This plate closes the underside of a small racing quadcopter and carries its battery. Measured from the craft's centre, four arms, each 11 mm wide, lie on it along the diagonals. Each is held by two M3 screws from below, 21.6 and 35 mm out. At full thrust an arm's root presses down with 56 N at its inner screw. A 20 mm wide strap crosses the plate's top from side to side, over the centre, and holds 0.28 kg beneath it, pulling with up to 20 N. The craft flies outdoors in dry weather, is sold cheaply, and every gram counts; 2,000 plates are needed a year.

Flat work with screws and a strap suits a routed sheet, and 2 mm phenolic laminate is cheap and light. Four fingers, 10.6 mm wide, follow the arms to 42.5 mm from the centre. That is 7.5 mm past the outer screws, so each arm is backed beyond its hole.

Between the fingers each flank is 20.6 mm long at its corners, which keeps the strap in place. Half the strap's pull, 10 N, bends the 10.3 mm strip beside the window over the 30.5 mm between inner screws: 10 × 30.5 / 4 / (10.3 × 2² / 6) = 11 MPa, which is low for this sheet.

The six-sided window in the middle saves about 0.8 g. Its corners have a 2 mm radius, so the same cutter makes window and outline. The eight screw holes are 3.2 mm.

The model, in OpenSCAD:

```openscad
// Belly plate.

$fn = 96;

PLATE_T = 2;
M3_CLEAR = 3.2;
STACK = 30.5;  // square of the inner arm screws, which also hold the craft's circuit boards
POST = STACK / 2;
STACK_RADIUS = POST * sqrt(2);
CLAMP_RADIUS = 35;  // outer arm screw
CLAMP_END = 42.5;  // the plate's fingers, one under each arm
CLAMP_W = 10.6;
BODY_HALF_W = 17.8;
BELLY_HALF_L = 25;
WINDOW = [[0, -13.5], [7.5, -5.5], [7.5, 5], [0, 13], [-7.5, 5], [-7.5, -5.5]];
WINDOW_R = 2;
TIP_R = 1.5;  // corners at the fingers' ends
ROOT_R = 3;  // inner corners between the fingers and the body
eps = 0.01;

// Rounds the outer corners of a flat outline.
module round_outer(r) {
    offset(r = r) offset(delta = -r) children();
}

// Rounds the inner corners of a flat outline.
module round_inner(r) {
    offset(r = -r) offset(delta = r) children();
}

module outline() {
    round_outer(TIP_R) round_inner(ROOT_R) union() {
        square([2 * BODY_HALF_W, 2 * BELLY_HALF_L], center = true);
        // each bar makes two opposite fingers
        for (angle = [45, 135])
            rotate(angle) square([2 * CLAMP_END, CLAMP_W], center = true);
    }
}

difference() {
    linear_extrude(PLATE_T) outline();

    translate([0, 0, -eps])
        linear_extrude(PLATE_T + 2 * eps)
            round_outer(WINDOW_R) polygon(WINDOW);

    for (angle = [45:90:315], radius = [STACK_RADIUS, CLAMP_RADIUS])
        rotate(angle) translate([radius, 0, -eps])
            cylinder(d = M3_CLEAR, h = PLATE_T + 2 * eps);
}
```
